Four planets pass 620 Nm through this carrier to a splined shaft (28 teeth, module 1, 29.6 mm over the teeth), on whose end it stands. Taking that end as zero, a fixed sleeve of 50.5 mm bore surrounds the shaft and ends level with it, and screw heads stand 17 mm ahead; behind, the planets run inside a ring gear of 64.2 mm bore. They are 26 mm across and 26.1 mm long, sit 21 mm from the axis round a 20 mm sun, and turn on needle cages on 12 mm pins between 0.5 mm washers; a 6 mm rear plate on four 6 mm dowels supports the far pin ends, and the whole must end within 43 mm. The yearly number is 300.

Each pin takes 620 / (4 × 0.021) = 7.4 kN. Held at one end it would tilt under its planet, so four posts between the planets reach back to the plate. Body, posts and hub are one piece of 42CrMo4, turned, then milled and splined.

The disc is 62 mm across, 1.1 mm clear of the ring gear all round. Pockets of 27.5 mm for the planets and 38 mm for the sun leave the posts standing. They are 27.4 mm long, which gives planet and washers 0.3 mm of end play.

The 40 mm hub passes inside the fixed sleeve and has 13.5 mm of spline, with a 3 mm groove behind it where the cutter runs out. Pin holes of 11.97 mm and dowel holes of 5.98 mm grip by press fit. They are finished with the plate clamped on, so that both pieces line up.

CAD program (CadQuery, mm):

```python
"""Second carrier. z runs to the rear from the hub's front face; the shaft's end, the brief's zero, is at z = 16.5 (station 212)."""

import math
import cadquery as cq

TIGHT = 0.01  # what an m6 dowel measures over its nominal size
PRESS = 0.03  # holes that hold a pin by their grip
LEAD = 0.5  # lead-in chamfers


class Teeth:
    def __init__(self, module, count, shift, tip, backlash, depth=1.25, pressure=20):
        self.module = module
        self.count = count
        self.shift = shift
        self.tip = tip
        self.backlash = backlash
        self.depth = depth
        self.pressure = pressure


SUN_2 = Teeth(1, 18, 0, 20, 0.08)
PLANET_2 = Teeth(1, 24, 0, 26, 0.08)
SHAFT_HUB = Teeth(1, 28, 0, 26.4, 0.06)
PLANETS_2 = 4
ORBIT_2 = SUN_2.module * (SUN_2.count + PLANET_2.count) / 2


def gripping(d):
    """The hole that holds an m6 dowel by a press fit."""
    return round(d + TIGHT - PRESS, 2)


def polar(radius, *angles):
    return [(radius * math.cos(math.radians(a)), radius * math.sin(math.radians(a))) for a in angles]


def counted_from(station, corners):
    """A profile given in stations, moved to the piece's own origin."""
    return [(d, x - station, *edge) for d, x, *edge in corners]


CHIP_ROOM = 3
CHIP_D = 31
DRIVE_END = 212
SLEEVE_DOWEL_D = 6
HUB_X = 195.5
HUB_D = 40
HUB_FLOOR = DRIVE_END
DISC_X = 212.5
POST_X = 221
POST_END = 248.4
CARRIER_D = 62
PLANET_PIN_D = 12
PIN_DEPTH = 7
PIN_HOLE_D = PLANET_PIN_D - PRESS
PLANET_ROOM_D = 27.5
SUN_ROOM_D = 38
PLANET_SITES_2 = polar(ORBIT_2, *range(0, 360, 360 // PLANETS_2))
POST_DOWELS, POST_HOLE_D, POST_HOLE_DEPTH = polar(26, 45, 135, 225, 315), gripping(SLEEVE_DOWEL_D), 8.2
SECOND_CARRIER = counted_from(HUB_X, [
    (SHAFT_HUB.tip, HUB_X, 1), (HUB_D, HUB_X, LEAD), (HUB_D, DISC_X, -1.5),
    (CARRIER_D, DISC_X, LEAD), (CARRIER_D, POST_END, 0.3), (SUN_ROOM_D, POST_END), (SUN_ROOM_D, POST_X), (0, POST_X), (0, HUB_FLOOR),
    (CHIP_D, HUB_FLOOR), (CHIP_D, HUB_FLOOR - CHIP_ROOM), (SHAFT_HUB.tip, HUB_FLOOR - CHIP_ROOM)])


def rim(body, d, z):
    """The round edge of a turned piece at a diameter and a height."""
    return body.edges("%CIRCLE").filter(
        lambda e: abs(e.radius() - d / 2) < 1e-4 and abs(e.Center().z - z) < 1e-4)


def turned(profile):
    """A turned piece; edges above zero are chamfers, those below are fillets."""
    body = (
        cq.Workplane("XZ")
        .polyline([(d / 2, z) for d, z, *_ in profile])
        .close()
        .revolve(360, (0, 0), (0, 1))
    )
    for d, z, edge in (corner for corner in profile if len(corner) == 3):
        corner = rim(body, d, z)
        body = corner.chamfer(edge) if edge > 0 else corner.fillet(-edge)
    return body


def tooth_flank(teeth, radius):
    """Half the angle of an internal gear's involute gap at a radius, in degrees."""
    pressure = math.radians(teeth.pressure)
    roll = math.acos(min(1, teeth.module * teeth.count / 2 * math.cos(pressure) / radius))
    thick = math.pi / 2 + 2 * teeth.shift * math.tan(pressure) + teeth.backlash / teeth.module
    return math.degrees(thick / teeth.count + math.tan(pressure) - pressure - math.tan(roll) + roll)


def flank_radii(teeth):
    pitch = teeth.module * teeth.count / 2
    return teeth.tip / 2 - 0.1, pitch + teeth.depth * teeth.module


def toothed(teeth):
    """The outline of the toothed hole in an internal gear, with a gap on +x."""
    low, high = flank_radii(teeth)
    flank = [(r, tooth_flank(teeth, r)) for r in (low, 0.6 * low + 0.4 * high, high)]
    step = 360 / teeth.count
    outline = cq.Workplane("XY").moveTo(*polar(low, -flank[0][1])[0])
    for k in range(teeth.count):
        rising, falling = ([polar(r, k * step + side * a)[0] for r, a in flank] for side in (-1, 1))
        following = polar(low, (k + 1) * step - flank[0][1])[0]
        outline = (
            outline.threePointArc(rising[1], rising[2])
            .lineTo(*falling[2])
            .threePointArc(falling[1], falling[0])
            .lineTo(*following)
        )
    return outline.close()


def dowel_hole(plane, points, d, depth, lead=0.3):
    """Reamed to depth, with the pilot drill's room below."""
    return (
        plane.pushPoints(points).cskHole(d, d + 2 * lead, 90, depth)
        .pushPoints(points).hole(d - 0.2, depth + 1)
    )


carrier = turned(SECOND_CARRIER)
carrier = carrier.cut(toothed(SHAFT_HUB).extrude(HUB_FLOOR - CHIP_ROOM - HUB_X))
carrier = (
    carrier.faces(">Z").workplane(origin=(0, 0, 0))
    .pushPoints(PLANET_SITES_2)
    .circle(PLANET_ROOM_D / 2)
    .cutBlind(-(POST_END - POST_X))
)
carrier = (
    carrier.faces(">Z").workplane(offset=POST_X - POST_END, origin=(0, 0, 0))
    .pushPoints(PLANET_SITES_2)
    .cskHole(PIN_HOLE_D, PIN_HOLE_D + 2 * 0.3, 90, PIN_DEPTH)
)
carrier = dowel_hole(carrier.faces(">Z").workplane(origin=(0, 0, 0)), POST_DOWELS, POST_HOLE_D, POST_HOLE_DEPTH)

result = carrier
```
